A vertical rod of 14 mm diameter carries the dogs that stop a machine's sliding carriage, and two brackets hold it to the column, so 120 are needed a year. Take the rod's axis as datum. The column's mounting face lies 140 mm away and has two M8 tapped holes in a level line, 41 and 61 mm to the side. Inductive switches on the carriage travel past each bracket on that same side, with their faces 19 mm from the axis; they respond to steel within 3 mm and must not respond to the bracket. Rod and dogs weigh about 1.2 kg together and mustn't slide down. Chips and oil fall on them.

The switches settle the arm's width. Half of it is 12 mm, so its side stays 19 - 12 = 7 mm from their faces, more than twice their range. The 14.1 mm rod hole still has 5 mm of wall.

The piece is an L, milled from C45 plate and 20 mm thick. The arm is 154 mm long and 24 mm wide. The foot is 12 mm thick and reaches 73 mm to the side, with two 9 mm holes for the M8 screws. The load is only about 12 N, so stiffness against knocks counts for more than strength.

An 11 mm radius in the inner corner lets an ordinary end mill cut the profile; outer corners have 3 mm. An M6 set screw enters from the side away from the switches and grips the rod, which can be reset by hand.

The part in CadQuery (millimetres):

```python
"""Trip bracket. The origin lies on the column's mounting face, at half the bracket's thickness.
The rod's axis is vertical, at x = 140 and y = 0; the switches and the foot's holes lie toward +y. The constants in x and y are places in the machine."""

import cadquery as cq

COLUMN_RIGHT = 1170
TRIP_X = 1310
TRIP_Y = -405
TRIP_SCREWS = (-364, -344)
CLEARANCE = {5: 5.5, 6: 6.6, 8: 9, 10: 11, 12: 13.5, 16: 17.5, 20: 22, 24: 26}


def make_trip_bracket():
    reach, foot = TRIP_X - COLUMN_RIGHT, TRIP_SCREWS[1] + 12 - TRIP_Y
    bracket = (
        cq.Workplane("XY")
        .polyline([(0, -12), (reach + 14, -12), (reach + 14, 12), (12, 12), (12, foot), (0, foot)])
        .close()
        .extrude(10, both=True)
        .edges("|Z and (<X or >X or >Y)")
        .fillet(3)
        .edges(cq.selectors.NearestToPointSelector((12, 12, 0)))
        .fillet(11)
    )
    pin_hole = cq.Workplane("XY").center(reach, 0).circle(14.1 / 2).extrude(10, both=True)
    trip_screw = cq.Workplane("XZ", origin=(reach, -5, 0)).circle(6 / 2).extrude(10)
    foot_holes = (
        cq.Workplane("YZ")
        .pushPoints([(y - TRIP_Y, 0) for y in TRIP_SCREWS])
        .circle(CLEARANCE[8] / 2)
        .extrude(12)
    )
    return bracket.cut(pin_hole).cut(trip_screw).cut(foot_holes)


result = make_trip_bracket()
```
